A rehabilitation glove bends each digit with an air bellows, whose root is held in a small plastic block behind the knuckle. This seat holds the block to a cloth tab.

Datum: the seat's middle, on the cloth; x runs to the fingertip.

- The block's floor is 1.8 mm thick and lies on the cloth. Its opening is 15.2 mm along x and 11.2 mm across.
- Each end of the opening has a relief 0.5 mm deep and 3 mm wide.
- At both ends, ledges of the block overhang the opening from 3.5 mm up. Its two long sides are open above the floor.
- The block is 19 mm long. It goes on from above by hand, and must come off for service.
- The bellows pushes the block backward with 12 N, 9.5 mm above the cloth.
- The cloth stays soft and is handled flat when the seat is attached.
- 150,000 a year.

The 12 N push tips the block about its rear edge: 12 x 9.5 / 15.7 mm gives 7 N on the two front catches. That is little, so snap teeth will do, and the seat can be one acetal moulding that springs repeatedly.

The plate is 15 x 11 mm, 0.1 mm clear of the opening all round, and 3.4 mm thick so that the ledges come down on it. A solid core 7 mm wide takes the thrust at its ends. Slots 1 mm wide free four arms, 1 mm thick, from the middle of the sides. Each carries a tooth that catches 0.5 mm over the block's floor. Its underside is flat and does not let go at a pull: to take the block off, the two teeth of one side are pressed in through the block's open side, and that side is lifted first. Bending an arm by that much at 5.2 mm from its root strains it by 3 x 1 x 0.5 / (2 x 5.2²) = 2.8%.

The top is flat, with three rows of two sewing eyes, so a machine can stitch it like a button. Grooves 0.6 mm deep take the thread. The gate's vestige falls in the block's relief.

CAD program (FreeCAD, mm):

```python
"""Root seat. Its core takes the thrust; the teeth on its four arms hold the block's floor down."""

import math
import FreeCAD as App
import Part
from FreeCAD import Vector

DRAFT = 1
SEAT_T = 3.4
TOOTH_Z, TOOTH_CATCH, TOOTH_LAND, SNAP_PLAY = 1.9, 0.5, 0.4, 0.1  # a seat's teeth: their underside, and how far they catch
EYE_D, EYE_PITCH, GROOVE_W, GROOVE_DEEP = 1.4, 3.2, 2.4, 0.6  # eyes as in a button, in a groove for the thread
ROOT_SEAT_L, ROOT_SEAT_W, ROOT_ROWS, ROOT_TOOTH_L, ARM_T, ARM_ROOT = 15, 11, 5, 2.4, 1, 2  # four spring arms, from the middle of its sides


def tooth(length):
    """On a seat's side y = 0: a flat underside that catches, and a lead-in of 30 degrees."""
    tip = SNAP_PLAY + TOOTH_CATCH
    points = [(-tip, TOOTH_Z), (tip, TOOTH_Z), (tip, TOOTH_Z + TOOTH_LAND), (-0.05, SEAT_T), (-tip, SEAT_T)]
    profile = Part.makePolygon([Vector(-length / 2, y, z) for y, z in points + points[:1]])
    return Part.Face(profile).extrude(Vector(length, 0, 0))


def groove(x, length):
    """A round-ended groove across the seat, in its top."""
    r, y, z = GROOVE_W / 2, length / 2, SEAT_T - GROOVE_DEEP
    a, b, c, d = Vector(x + r, -y, z), Vector(x + r, y, z), Vector(x - r, y, z), Vector(x - r, -y, z)
    wire = Part.Wire([
        Part.LineSegment(a, b).toShape(),
        Part.Arc(b, Vector(x, y + r, z), c).toShape(),
        Part.LineSegment(c, d).toShape(),
        Part.Arc(d, Vector(x, -y - r, z), a).toShape(),
    ])
    return Part.Face(wire).extrude(Vector(0, 0, GROOVE_DEEP))


def seat(plan, rows, eyes, teeth, tooth_y, catch):
    """Flat on top, and sewn to the flat cloth like a button: nothing stands in the way of needle bar and clamp. Each row of stitches runs across, so the cloth can stretch between the rows."""
    slope = math.tan(math.radians(DRAFT))
    sections = [plan(abs(z - TOOTH_Z) * slope, z) for z in (0, TOOTH_Z, SEAT_T)]
    plate = Part.makeLoft(sections, True, True)

    catches = []
    for x in teeth:
        for turn in (0, 180):
            c = catch.translated(Vector(0, tooth_y, 0))
            c = c.rotated(Vector(0, 0, 0), Vector(0, 0, 1), turn)
            catches.append(c.translated(Vector(x, 0, 0)))
    plate = plate.multiFuse(catches).removeSplitter()

    length = (eyes - 1) * EYE_PITCH
    plate = plate.cut([groove(x, length) for x in rows])
    holes = [
        Part.makeCylinder(EYE_D / 2, SEAT_T, Vector(x, i * EYE_PITCH - length / 2, 0))
        for x in rows
        for i in range(eyes)
    ]
    return plate.cut(holes).removeSplitter()


def plan(inset, z):
    """The seat's outline with its four arms, drawn in by inset, at height z."""
    x, y = ROOT_SEAT_L / 2 - inset, ROOT_SEAT_W / 2 - inset
    slot_x, slot_y = (ARM_ROOT + ARM_T) / 2, (ROOT_SEAT_W - 3 * ARM_T) / 2
    r = ARM_T / 2 + inset
    low, high = slot_y - r, slot_y + r
    edges = []
    for s in (1, -1):
        p = [
            Vector(s * px, s * py, z)
            for px, py in [
                (x, -low), (x, low), (slot_x, low), (slot_x, high), (x, high), (x, y),
                (-x, y), (-x, high), (-slot_x, high), (-slot_x, low), (-x, low),
            ]
        ]
        middles = {
            2: Vector(s * (slot_x - r), s * slot_y, z),
            8: Vector(s * (r - slot_x), s * slot_y, z),
        }
        for i in range(len(p) - 1):
            if i in middles:
                edges.append(Part.Arc(p[i], middles[i], p[i + 1]).toShape())
            else:
                edges.append(Part.LineSegment(p[i], p[i + 1]).toShape())
    return Part.Wire(edges)


teeth = [side * (ROOT_SEAT_L - ROOT_TOOTH_L - 2 * SNAP_PLAY) / 2 for side in (-1, 1)]

result = seat(plan, [-ROOT_ROWS, 0, ROOT_ROWS], 2, teeth, ROOT_SEAT_W / 2, tooth(ROOT_TOOTH_L))
Part.show(result)
```
